The slatted floor of a garden storage bench is held down at two of its 21 slats, and this is the one that takes the screws. It crosses the box over two cleats, each 30 wide and 18 high, whose inner edges are 192 mm from the box's centreline. The cleats have pilots for 3.5 × 25 countersunk screws at ±203. Two bearers, 18 wide at ±65, are pinned to the underside. Wall battens leave 434 mm of room across the box, and the neighbouring slats leave 83 mm along it. The top is level with the other slats, 10 mm above the cleats. A child's foot may press anywhere with 300 N. Air and some rain pass through. 12,000 are needed a year.

At 428 long, the slat drops in with 3 mm to spare at each end. It is oiled acacia, 36 × 10, moulded and sawn.

If this slat took the foot alone, 300 × 384 / 4 / (36 × 10² / 6) = 48 MPa. That is below acacia's strength, and the bearers pass part of the load to the neighbours.

Two 3.9 mm clearance holes at ±203 match the pilots. They sit 11 mm from the ends, over the cleats, where the slat hardly bends. Each is countersunk to 7 mm at 90°, so no head catches a cushion. A 25 mm screw then has 15 mm in the cleat and doesn't come through its 18. Both holes are drilled in one jig.

The part in FreeCAD (millimetres):

```python
"""Fixing slat."""

import FreeCAD as App
import Part
from FreeCAD import Vector

DEPTH = 480
EASE = 2  # radius on the long edges of all wood
FRAME_T = 18
SLAT_W = 36  # slats and battens
SLAT_T, BATTEN_T = 8, 10
FLOOR_SLAT_T = 10
FLOOR_PLAY = 3  # each side, where it passes the wall battens and the end walls
FLOOR_W = DEPTH - FRAME_T - SLAT_T - 2 * (BATTEN_T + FLOOR_PLAY)
FLOOR_SCREW_Y = 203
SCREW_HEAD = 7
SCREW_HOLE = 3.9


def stick(length, width, thickness):
    box = Part.makeBox(
        length, width, thickness, Vector(-length / 2, -width / 2, -thickness / 2)
    )
    long_edges = [e for e in box.Edges if abs(e.Curve.Direction.x) > 0.9]
    return box.makeFillet(EASE, long_edges)


def make_floor_slat():
    return stick(FLOOR_W, SLAT_W, FLOOR_SLAT_T)


slat = make_floor_slat()
top = FLOOR_SLAT_T / 2
head_r = SCREW_HEAD / 2
for x in (-FLOOR_SCREW_Y, FLOOR_SCREW_Y):
    hole = Part.makeCylinder(SCREW_HOLE / 2, FLOOR_SLAT_T + 2, Vector(x, 0, -top - 1))
    # 90 degree countersink: as deep as its radius
    sink = Part.makeCone(0, head_r, head_r, Vector(x, 0, top - head_r))
    slat = slat.cut(hole).cut(sink)

result = slat
Part.show(result)
```
